The top of a toy quadcopter's body needs a cover that holds a light dome in place and clamps the circuit board beneath it. From the floor and the centre: the frame's top is at z 34 and the board's at z 31.8; the dome is 34.5 mm across, with a flange of 36.6 mm at z 37 to 38, on four legs that stand on the frame; two 1.4 mm screws come up from below at (19.9, -4.1) and (-19.9, 4.1), where the frame's top has 3.6 mm holes, and end at z 35.5; and lamps on the board must show outward at 47° either side of the x axis, front and rear. Four rotor guards end 24.2 mm from the centre at about 45°, and a sensor looks out level from z 40.4, so nothing may stand higher; 150,000 a year, for indoor use with 1 m drops.

Everything here is reached in a straight draw, so one ABS moulding without slides does the job.

A round neck with a 1.1 mm wall stands on the frame at z 34. Its step at z 38 traps the dome's flange, so the dome needs no screws or glue. Two bosses go down to z 31.8 and press on the board; the screws bite 3.7 mm into them. Four notches, 7 mm wide and open at the bottom, let the lamps shine out.

The plate is a rounded hexagon, 46 mm across flats, which leaves 0.4 mm to the guard ends. At 46.6 mm only about 0.1 mm would be left. Frame, guards and plate together vary by more than that as mouldings, so some guards would foul the plate. Its top falls outward at 7°, and the lip round the dome is bevelled at 15°. The highest edge is at z 39.4, 1 mm below the sensor's view.

The model, in build123d:

```python
"""Centre plate."""

from functools import cache
from math import atan2, cos, degrees, hypot, radians, sin, tan
from build123d import *

ROTOR_X, ROTOR_Y = 33, 35.5
ROTORS = {"front left": (-1, -1, 47), "front right": (-1, 1, 90), "rear right": (1, 1, 107), "rear left": (1, -1, 73)}
CORNERS = [(sx, sy) for sx, sy, _ in ROTORS.values()]
DRAFT, RIB_DRAFT = 1, 0.6
ABS_WALL = 0.9
PILOT_D = 1.15
BOSS_D = 3.0
RIM_MID = 30.75
RIM_TOP = 34
TOWERS = [(19.9, -4.1), (-19.9, 4.1)]  # screws through lower body and board into the centre plate
PLATE, PLATE_CORNER, PLATE_BOTTOM, PLATE_EDGE = 23, 14, 37.2, 0.6  # the flats' distance from the centre leaves 0.4 to the guard ends
PLATE_CROWN, PLATE_SLOPE, PLATE_HOLE_R, PLATE_LIP, PLATE_BEVEL = 39.6, 7, 17.5, 38.95, 15
NECK_R, NECK_WALL, NECK_TOP = 18.5, 1.1, 38.8
LIGHT_W = 7
LIGHT_TOP = 36.6
DOME_TOP = 45
DOME_FLANGE_TOP = 38
BOARD_Z = 31
BOARD_T = 0.8
BOARD_TOP = BOARD_Z + BOARD_T
ARMS = [degrees(atan2(sy * ROTOR_Y, sx * ROTOR_X)) for sx, sy in CORNERS]


def polar(radius, angle):
    return radius * cos(radians(angle)), radius * sin(radians(angle))


def lean(height, draft=DRAFT):
    return height * tan(radians(draft))


def drafted(sketch, start, end, draft=DRAFT, mode=Mode.ADD):
    """Extrudes a plan sketch from one height to another, narrowing as it goes."""
    neutral = Plane((0, 0, start), z_dir=(0, 0, end - start))
    solids = [Solid.extrude(Pos(0, 0, start) * face, (0, 0, end - start)) for face in sketch.faces()]
    add([solid.draft(solid.faces().sort_by(Axis.Z)[1:-1], neutral, draft) for solid in solids], mode=mode)


def straight(sketch, start, end, mode=Mode.ADD):
    """Extrudes a plan sketch from one height to another."""
    extrude(Pos(0, 0, start) * sketch, amount=abs(end - start), dir=(0, 0, 1 if end > start else -1), mode=mode)


def discs(d, *points):
    with BuildSketch() as sketch:
        with Locations(*(points or [(0, 0)])):
            Circle(d / 2)
    return sketch.sketch


def block(x0, x1, width, y=0, corner=0):
    with BuildSketch() as sketch:
        with Locations(((x0 + x1) / 2, y)):
            RectangleRounded(x1 - x0, width, corner) if corner else Rectangle(x1 - x0, width)
    return sketch.sketch


def rounded(corners):
    """A polygon from rows of x, y and corner radius."""
    with BuildSketch() as sketch:
        Polygon(*[corner[:2] for corner in corners], align=None)
        for x, y, *radius in corners:
            if any(radius):
                fillet(sketch.vertices().sort_by_distance((x, y, 0))[0], radius[0])
    return sketch.sketch


def plate_outline(inset=0):
    return rounded([(*polar((PLATE - inset) / cos(radians(30)), 30 + 60 * k), PLATE_CORNER - inset) for k in range(6)])


def plate_cone(depth):
    """All under the plate's sloping top, lowered by a depth."""
    height = lambda r: PLATE_CROWN - depth - lean(r - PLATE_HOLE_R, PLATE_SLOPE)
    with BuildPart() as cone:
        revolve(Plane.XZ * rounded([(0, RIM_MID), (30, RIM_MID), (30, height(30)), (15, height(15)), (0, height(15))]), Axis.Z)
    return cone.part


@cache
def make_centre_plate():
    with BuildPart() as room:
        drafted(plate_outline(ABS_WALL + 0.1), PLATE_BOTTOM, PLATE_CROWN, 2)
        add(plate_cone(ABS_WALL + 0.1), mode=Mode.INTERSECT)
    with BuildPart() as plate:
        drafted(plate_outline(), PLATE_BOTTOM, PLATE_CROWN + 1, 4)
        add(plate_cone(0), mode=Mode.INTERSECT)
        straight(discs(2 * PLATE_HOLE_R), RIM_TOP, DOME_TOP, Mode.SUBTRACT)
        top = plate.faces().filter_by(GeomType.CONE).sort_by(SortBy.AREA)[-1]
        fillet([edge for edge in top.edges() if all(hypot(v.X, v.Y) > PLATE_HOLE_R + 1 for v in edge.vertices())], PLATE_EDGE)
        # the lip round the dome is bevelled
        bevel = [(0, PLATE_LIP), (PLATE_HOLE_R, PLATE_LIP), (PLATE, PLATE_LIP + lean(PLATE - PLATE_HOLE_R, PLATE_BEVEL)), (0, DOME_TOP)]
        revolve(Plane.XZ * rounded(bevel), Axis.Z, mode=Mode.SUBTRACT)
        add(room.part, mode=Mode.SUBTRACT)
        # neck that stands on the frame, with a seat for the dome's flange, and two screw bosses
        neck = [(PLATE_HOLE_R, DOME_FLANGE_TOP), (NECK_R, DOME_FLANGE_TOP), (NECK_R + 0.06, RIM_TOP), (NECK_R + NECK_WALL + 0.06, RIM_TOP),
                (NECK_R + NECK_WALL + 0.12, NECK_TOP), (PLATE_HOLE_R, NECK_TOP)]
        revolve(Plane.XZ * rounded(neck), Axis.Z)
        for angle in ARMS:
            straight(Rot(0, 0, angle) * block(PLATE_HOLE_R, NECK_R + 2, LIGHT_W), RIM_TOP, LIGHT_TOP, Mode.SUBTRACT)
        drafted(discs(BOSS_D + 0.2, *TOWERS), NECK_TOP - 0.2, BOARD_TOP)
        drafted(discs(PILOT_D, *TOWERS), BOARD_TOP, PLATE_BOTTOM, RIB_DRAFT, Mode.SUBTRACT)
    return plate.part


result = make_centre_plate()
```
